In a welding head, this part pulls 2.4 mm steel wire from a drum.

- It sits on an insulating hub with a 17.96 mm spigot. The hub's flange touches one side, 6 mm from the wire's plane, and has three clearance holes for M3 screws on a 25 mm circle.
- The wire's centre passes 17.6 mm from the hub's axis.
- A plain bearing ring, 26 mm across and 8 mm wide, presses the wire in with 350 N; it must touch only the wire.
- The pull is 200 N at 55 rpm.
- The wire liner's nose is 21.7 mm from the axis.
- The wire is hard and brings abrasive dust. It should slip, not kink, if it jams.
- Forty are needed a year.

Grip is the main question. On a plain rim, 350 N at a friction of 0.15 would pull only about 50 N. A V-groove with a 30° angle wedges the wire: 0.15 x 350 / sin 15° = 203 N. That barely covers the 200 N, so the pull must be tested; above it the wire slips, as asked.

The roll is 36 mm across and 12 mm wide. The wire's centre lies 0.4 mm below the rim, so 0.8 mm of wire stands out for the pressing ring. The groove is 2 mm deep, which leaves 0.4 mm under the wire; it rests on the flanks and never on the floor.

I turn it from C45 and induction-harden the rim against wear. The 18 mm bore is ground, so the groove runs true on its hub. Three M3 threads at 12.5 mm radius leave 2 mm of metal both to the bore and to the groove's floor.

CAD program (FreeCAD, mm):

```python
"""Feed roll. z = 0 is the groove, which wedges the wire."""

import math

import FreeCAD as App
import Part
from FreeCAD import Vector

ROLL_BORE = 18
ROLL_SCREWS = (12.5, 3, 60)
ROLL_D = 36
WIRE_D = 2.4
WEDGE, WIRE_SUNK, WEDGE_DEEP = 30, 0.4, 2  # the roll's V-groove


def circle_of(radius, count, start=0):
    return [(radius * math.cos(a), radius * math.sin(a)) for a in (math.radians(start + 360 * k / count) for k in range(count))]


def turned(*corners):
    """Revolves (diameter, z) corners about z; a third number chamfers that corner."""
    points, spots = [], [Vector(c[0] / 2, 0, c[1]) for c in corners]
    for k, (corner, spot) in enumerate(zip(corners, spots)):
        sides = spots[k - 1], spots[(k + 1) % len(spots)]
        points += [spot + (side - spot).normalize() * corner[2] for side in sides] if corner[2:] else [spot]
    profile = Part.Face(Part.makePolygon(points + points[:1]))
    return profile.revolve(Vector(0, 0, 0), Vector(0, 0, 1), 360)


def wedge(depth):
    """Half the width of the feed roll's groove, that far under the rim."""
    half = math.radians(WEDGE / 2)
    return WIRE_D / 2 / math.cos(half) + (WIRE_SUNK - depth) * math.tan(half)


root = ROLL_D - 2 * WEDGE_DEEP
roll = turned((ROLL_BORE, -6, 0.4), (ROLL_D, -6, 0.5), (ROLL_D, -wedge(0)), (root, -wedge(WEDGE_DEEP)), (root, wedge(WEDGE_DEEP)), (ROLL_D, wedge(0)), (ROLL_D, 6, 0.5), (ROLL_BORE, 6, 0.4))
roll = roll.cut([Part.makeCylinder(3 / 2, 12, Vector(x, y, -6)) for x, y in circle_of(*ROLL_SCREWS)])

result = roll
Part.show(result)
```
